A small indoor quadcopter has hollow guard rings, closed from above by this piece. All sizes in mm from the floor under the aircraft's centre, x forward, z up.
- Lower frame: joint at z 18.5. Rings R27.5 with R22.5 bores, about (±34, ±34).
- Its sockets lie at R25 round each rotor: one 2.8 across at the outer corner, floor z 17.4, and two 1.5 across, 120° either way from the centre's direction, floor z 16.7.
- Screws 1.2 x 3.5 come up the large sockets, heads seated at z 16.6.
- Canopy: a four-pointed star, tips 32 out on x and y, flanks R29.2 about the rotors, corners R2.4, foot z 20.6. A tab 3.4 wide and 1.1 thick hangs 1.5 below its tail. Four screws, 26.5 out on x and y, clamp it to the lower frame.
- Four sleeved emitters, 3.3 across with a 4.1 flange, look outward on x and y at z 18.5; flange back 33.5 out. Their two legs, 0.5 square and 2.54 apart, run inward.
- Propellers 41.5 across turn inside the rings.
- Wall bumps and 1 m falls; 100,000 a year.

The joint runs through the emitters' axes, so each seat is an open half-round in this piece and a two-plate mould forms it without slides. I mould it in polypropylene with 0.9 mm walls, which gives in a bump and keeps the rings light. Round the emitters they thin to about 0.6 mm. The crown is rounded to 2.6 mm, and the ring tops out at z 21.4.

A rebate with 0.2 mm of gap takes the canopy, whose foot stands on a ledge 1.3 mm wide. Clamping the canopy therefore holds this frame down too. The tail's tab needs a pocket. I put one in each of the four points, so the frame fits whichever way it is turned.

At each outer corner a 2.6 mm boss enters its socket with 0.2 mm of play, and the screw bites 2.7 mm into it and the block above: 16.6 + 3.5 - 17.4. Eight 1.3 mm pegs stop the ring halves from sliding on each other.

The part in CadQuery (millimetres):

```python
"""Upper frame."""

import math
import cadquery as cq

ROTOR = 34  # x and y of each rotor axis
HEIGHT = 26
WALL = 0.9  # of the polypropylene mouldings
CORE_DRAFT = 0.6
SHUT_OFF = 3  # draft of a window's edges, where the mould's halves shut on each other
QUARTERS = (0, 90, 180, 270)  # turns about z: front left, rear left, rear right, front right
RING_R = 27.5
BORE_R = 22.5
RING_TOP = 21.4
SEAM = 18.5
WEB = 36.4  # edge of the deck between two rings
WEB_FILLET = 4.5
CROWN_R = 2.6
LIP_R = 1  # edges of the bores
BORE_DRAFT = 3
CHANNEL_R = RING_R - WALL - (RING_R - BORE_R - 2 * WALL) / 2
PEG_D, PEG_LONG = 1.3, 1.4  # pegs between the ring halves
SPIGOT_D = 2.6  # screw boss in each ring
SPOKE_ANGLES = (120, 240)
POD_ROOT, POD_MOUTH = 34, 39.3
POD_W = (7.9, 7)  # at the root, at the mouth
POD_TOP_W = (5.4, 4.6)
POD_HALF_H = 2.4
EMITTER_X = 33.5  # back of the emitter's flange
LAMP_D = 3
FLANGE_D = 3.8
FLANGE_T = 1
SLEEVE_T = 0.15
EMITTER_SEAT, FLANGE_SEAT = (d + 2 * SLEEVE_T + 0.1 for d in (LAMP_D, FLANGE_D))
CANOPY_WALL = 1.1
CANOPY_FLANK_R = 29.2  # about the rotor axes
CANOPY_TIP = 32
CANOPY_CORNER = 2.4
CANOPY_FOOT = 20.6
CANOPY_GAP = 0.2
LEDGE_W = 1.3
GATE_TAB_W = 3.4
GATE_ROOM = 0.7  # in the upper frame, for the gate's vestige
RING_SCREW_L = 3.5
RING_PILOT_D = 0.95
RING_SCREW_SEAT, SPIGOT_FOOT = 16.6, 17.4
TIP_ROOM = 0.5  # beyond a screw's tip


def tan(degrees):
    return math.tan(math.radians(degrees))


def turn(angle):
    return cq.Location((0, 0, 0), (0, 0, 1), angle)


def copies(body, places):
    """The body at each of the places."""
    return cq.Workplane().newObject([body.val().moved(place) for place in places])


def turned(points):
    """A section of (radius, z) points, revolved about z."""
    return cq.Workplane("XZ").polyline(points).close().revolve(360, (0, 0, 0), (0, 1, 0))


def pin(d, root, tip):
    """An upright pin, spigot or boss, d across at its chamfered tip."""
    way = math.copysign(1, tip - root)
    return turned([(0, root), (d / 2, root), (d / 2, tip - way * 0.3), (d / 2 - 0.3, tip), (0, tip)])


def screw_hole(mouth, floor, d):
    """An upright hole with a lead-in at its mouth."""
    way = math.copysign(1, floor - mouth)
    lead_in = 0.2
    floor_r = d / 2 - abs(floor - mouth) * tan(CORE_DRAFT)
    return turned([(0, mouth), (d / 2 + lead_in, mouth), (d / 2, mouth + way * lead_in), (floor_r, floor), (0, floor)])


def rotor_place(quarter):
    """On a rotor's axis, with +x toward the aircraft's centre."""
    return turn(quarter) * cq.Location((ROTOR, ROTOR, 0), (0, 0, 1), 225)


def bore(inset):
    """The opening of one ring, widened by inset."""
    r, edge = BORE_R + inset, max(LIP_R - inset, 0.3)
    face = RING_TOP - inset
    r_face = r + (face - SEAM) * tan(BORE_DRAFT)
    section = (
        cq.Sketch()
        .polygon([(0, SEAM - 1), (r, SEAM - 1), (r, SEAM), (r_face, face), (r + 2, face), (r + 2, face + 1), (0, face + 1), (0, SEAM - 1)])
        .vertices(cq.selectors.NearestToPointSelector((r_face, face, 0)))
        .fillet(edge)
    )
    return cq.Workplane("XZ").placeSketch(section).revolve(360, (0, 0, 0), (0, 1, 0))


def frame_half(inset=0):
    """The filled outer shape of the upper frame; with inset, the room inside it."""
    height = RING_TOP - inset - SEAM
    return (
        cq.Workplane("XY", origin=(0, 0, SEAM))
        .rect(2 * (WEB - inset), 2 * (WEB - inset))
        .extrude(height)
        .rarray(2 * ROTOR, 2 * ROTOR, 2, 2)
        .circle(RING_R - inset)
        .extrude(height)
        .edges("|Z")
        .filter(lambda e: min(abs(e.Center().x), abs(e.Center().y)) < ROTOR / 2)
        .fillet(WEB_FILLET + inset)
        .faces(">Z")
        .edges()
        .fillet(CROWN_R - inset)
        .cut(copies(bore(inset), [rotor_place(q) for q in QUARTERS]))
    )


def pod_plan(root, mouth, back):
    return (
        cq.Sketch()
        .polygon([(POD_ROOT, -root / 2), (POD_MOUTH - back, -mouth / 2), (POD_MOUTH - back, mouth / 2), (POD_ROOT, root / 2), (POD_ROOT, -root / 2)])
        .vertices(">X")
        .fillet(0.9)
    )


def pod_half():
    """Half of a sensor pod on +x."""
    return (
        cq.Workplane("XY", origin=(0, 0, SEAM))
        .placeSketch(
            pod_plan(*POD_W, 0),
            pod_plan(*POD_TOP_W, 0.1).moved(cq.Location((0, 0, POD_HALF_H))),
        )
        .loft(ruled=True)
        .edges(">Z")
        .filter(lambda e: e.Center().x > POD_ROOT + 1)
        .fillet(0.4)
    )


def emitter_seat():
    """The room of an emitter on +x: light tube, groove for the flange, slot for the legs."""
    back, front = EMITTER_X - SLEEVE_T - 0.1, EMITTER_X + FLANGE_T + SLEEVE_T + 0.1
    legs = cq.Workplane("XY", origin=(EMITTER_X - 0.6, 0, SEAM)).box(1.4, 3.3, 0.7)
    return (
        cq.Workplane("XY", origin=(0, 0, SEAM))
        .polyline([(back, 0), (back, FLANGE_SEAT / 2), (front, FLANGE_SEAT / 2), (front, EMITTER_SEAT / 2),
                   (POD_MOUTH - 0.4, EMITTER_SEAT / 2), (POD_MOUTH + 0.1, EMITTER_SEAT / 2 + 0.2), (POD_MOUTH + 0.1, 0)])
        .close()
        .revolve(360, (0, 0, 0), (1, 0, 0))
        .union(legs)
    )


def round_ring(*angles):
    """Places in the middle of each ring's channel, at angles from the direction of the aircraft's centre."""
    return [rotor_place(q) * turn(a) * cq.Location((CHANNEL_R, 0, 0)) for q in QUARTERS for a in angles]


def channel_block(x, length, width):
    """A block in a channel, which carries a screw boss, a peg or an emitter."""
    return cq.Workplane("XY", origin=(x, 0, SEAM)).box(length, width, 3, centered=(True, True, False))


def canopy_prism(outset, z0, z1):
    """The four-pointed shape between the rings."""
    tip = CANOPY_TIP + outset
    return (
        cq.Workplane("XY", origin=(0, 0, z0))
        .rect(2 * tip, 2 * tip)
        .extrude(z1 - z0)
        .rarray(2 * ROTOR, 2 * ROTOR, 2, 2)
        .circle(CANOPY_FLANK_R - outset)
        .cutBlind(z1 - z0)
        .edges("|Z")
        .fillet(CANOPY_CORNER + outset)
    )


def gate_pocket():
    """The room under the deck for the canopy's gate tab."""
    x0, x1 = CANOPY_TIP - CANOPY_WALL - GATE_ROOM, CANOPY_TIP + GATE_ROOM
    outline = cq.Sketch().rect(x1 - x0, GATE_TAB_W + 0.8).vertices().fillet(0.3)
    return (
        cq.Workplane("XY", origin=((x0 + x1) / 2, 0, SEAM))
        .placeSketch(outline)
        .extrude(CANOPY_FOOT - SEAM, taper=SHUT_OFF)
    )


turns = [turn(q) for q in QUARTERS]

room = (
    frame_half(WALL)
    .cut(copies(channel_block(0, RING_R - BORE_R, SPIGOT_D + 0.2), round_ring(180)))
    .cut(copies(channel_block(0, RING_R - BORE_R, PEG_D + 0.3), round_ring(*SPOKE_ANGLES)))
    .cut(copies(channel_block(EMITTER_X + 1.2, 4.4, FLANGE_SEAT + 2 * WALL), turns))
    .cut(canopy_prism(CANOPY_GAP + WALL, CANOPY_FOOT - WALL, RING_TOP))
)

# rebate and opening for the canopy
frame = frame_half().cut(canopy_prism(CANOPY_GAP, CANOPY_FOOT, HEIGHT))
rim = min(frame.faces(">Z").val().innerWires(), key=lambda w: w.BoundingBox().center.Length)
frame = (
    frame.newObject(rim.Edges())
    .fillet(0.5)
    .union(copies(pod_half(), turns))
    .cut(room)
    .cut(canopy_prism(CANOPY_GAP - LEDGE_W, SEAM, HEIGHT))
    .cut(copies(gate_pocket(), turns))  # one in each point, so that the frame fits all four ways
    .cut(copies(emitter_seat(), turns))
)

# screw bosses and pegs, with their lead-ins
pilot = screw_hole(SPIGOT_FOOT, RING_SCREW_SEAT + RING_SCREW_L + TIP_ROOM, RING_PILOT_D)
frame = (
    frame.union(copies(pin(SPIGOT_D, SEAM, SPIGOT_FOOT), round_ring(180)))
    .cut(copies(pilot, round_ring(180)))
    .union(copies(pin(PEG_D, SEAM, SEAM - PEG_LONG), round_ring(*SPOKE_ANGLES)))
)

result = frame
```
